Please design the bracket that fixes a landing leg to the body of a spraying drone.

The body offers a flat wall. Measured from the bracket's centre on that wall, with y along the leg, there are M5 threads at x ±21, y ±10, and one more at the centre. The leg is a 22 mm tube parallel to the wall, its axis 15 mm off it. It has a 5.8 mm cross hole in line with the centre thread, and its upper end is 28 mm above the centre.

The leg splays sideways, so a hard landing puts 405 N into it and bends it with 58 N m in a plane parallel to the wall. It must not pull out or turn. The place is wet with spray and is hosed down every day. Production takes 80,000 a year.

The bending tries to twist the bracket on the wall. Four screws at 23.3 mm from the centre share it: 58 / (4 × 0.0233) = 620 N each, plus about 100 N from the leg's direct push, which M5 screws carry easily.

I die-cast the bracket in A380. Two slides form the socket from both ends, and a drill then brings it to 22.25 mm, because the slides' taper would leave the tube loose. Bare A380 corrodes in the spray, so the drilled casting is dip-painted, about 0.02 mm thick, which still lets the leg in. The socket is about 55 mm long, so the leg bears at two well-spaced places. Its side walls, which take the bending, are about 3.3 mm thick at the tube's axis.

The foot is a 54 × 34 mm plate, 5 mm thick, with the four screw holes outside the socket. The boss rises to 28 mm, and a fifth hole runs from its top through the leg to the centre thread. One bolt there stops the tube from sliding or turning. It must not be tightened fully: the boss is only 1.9 mm thick over the leg, with about 0.2 mm of play beneath, and an M5 at full torque pulls with about 6 kN, which can crack it. This bolt therefore has a locking patch on its thread and is tightened to 1 N m over the patch's own drag, which pulls with about 1 kN; the four outer screws hold the bracket. The outside carries 1.5° of draft or more. Sharp corners where the boss meets the foot would invite cracks in the casting and the die, so they have a radius of 1.5 mm; the screw heads stand 1.9 mm off the boss and leave room for it. The foot's upper rim is rounded by 1 mm, which lets that radius run on round the foot's ends.

The model, in FreeCAD:

```python
"""Gear bracket."""

import math
import FreeCAD as App
import Part
from FreeCAD import Vector

LEG_D = 22
LEG_OFF, LEG_GRIP, GEAR_PLATE = 15, 28, 5  # the leg's axis off the wall; half the socket's length
GEAR_RIM, GEAR_COVE = 1, 1.5  # the foot's rounded rim lets the cove along the boss run on round its ends
GEAR_SCREWS = [(-21, -10), (21, -10), (-21, 10), (21, 10)]
CLEAR = {3: 3.4, 4: 4.5, 5: 5.5, 8: 8.4}


def tan(angle):
    return math.tan(math.radians(angle))


def oblong(length, width, z, radius):
    """A wire round a rectangle with rounded corners, centred on the z axis."""
    x, y = length / 2 - radius, width / 2 - radius
    arcs = []
    for i, (cx, cy) in enumerate([(x, y), (-x, y), (-x, -y), (x, -y)]):
        circle = Part.Circle(Vector(cx, cy, z), Vector(0, 0, 1), radius)
        arcs.append(Part.ArcOfCircle(circle, i * math.pi / 2, (i + 1) * math.pi / 2))
    edges = []
    for arc, following in zip(arcs, arcs[1:] + arcs[:1]):
        edges += [arc.toShape(), Part.LineSegment(arc.EndPoint, following.StartPoint).toShape()]
    return Part.Wire(edges)


def slab(length, width, z0, z1, radius, angle):
    """A rounded plate from z0 to z1, narrowing by the draft angle."""
    inset = (z1 - z0) * tan(angle)
    return Part.makeLoft([oblong(length, width, z0, radius),
                          oblong(length - 2 * inset, width - 2 * inset, z1, radius - inset)], True, True)


def prism(points, run):
    return Part.Face(Part.makePolygon(points + points[:1])).extrude(run)


GEAR_BOSS = LEG_OFF + LEG_D / 2 + 2
GEAR_HOLES = [Part.makeCylinder(CLEAR[5] / 2, GEAR_PLATE + 3, Vector(x, y, -1)) for x, y in GEAR_SCREWS] + [
    Part.makeCylinder((LEG_D + 0.25) / 2, 2 * LEG_GRIP + 4, Vector(0, -LEG_GRIP - 2, LEG_OFF), Vector(0, 1, 0)),
    Part.makeCylinder(CLEAR[5] / 2, GEAR_BOSS + 3, Vector(0, 0, -1)),  # this bolt only pins the leg: 1 N m over its locking patch's drag
]


def gear_bracket_casting():
    boss = prism([Vector(15, -LEG_GRIP, 0), Vector(14, -LEG_GRIP, GEAR_BOSS),
                  Vector(-14, -LEG_GRIP, GEAR_BOSS), Vector(-15, -LEG_GRIP, 0)], Vector(0, 2 * LEG_GRIP, 0))
    boss = boss.makeFillet(9, [e for e in boss.Edges
                               if abs(e.CenterOfMass.y) < 0.01 and e.CenterOfMass.z > GEAR_BOSS - 0.01])
    top = LEG_GRIP - GEAR_BOSS * tan(1.5)
    boss = boss.common(prism([Vector(-30, -LEG_GRIP, 0), Vector(-30, LEG_GRIP, 0),
                              Vector(-30, top, GEAR_BOSS), Vector(-30, -top, GEAR_BOSS)], Vector(60, 0, 0)))

    foot = slab(54, 34, 0, GEAR_PLATE, 6, 3)
    foot = foot.makeFillet(GEAR_RIM, [e for e in foot.Edges if e.CenterOfMass.z > GEAR_PLATE - 0.01])

    bracket = boss.fuse(foot).removeSplitter()
    cove = []  # where the boss meets the foot
    for e in bracket.Edges:
        c = e.CenterOfMass
        on_side = abs(abs(c.x) - (15 - c.z / GEAR_BOSS)) < 0.01
        if on_side and abs(c.y) < 17.01 and c.z < GEAR_PLATE + 0.01:
            cove.append(e)
    return bracket.makeFillet(GEAR_COVE, cove)


result = gear_bracket_casting().cut(GEAR_HOLES)
Part.show(result)
```
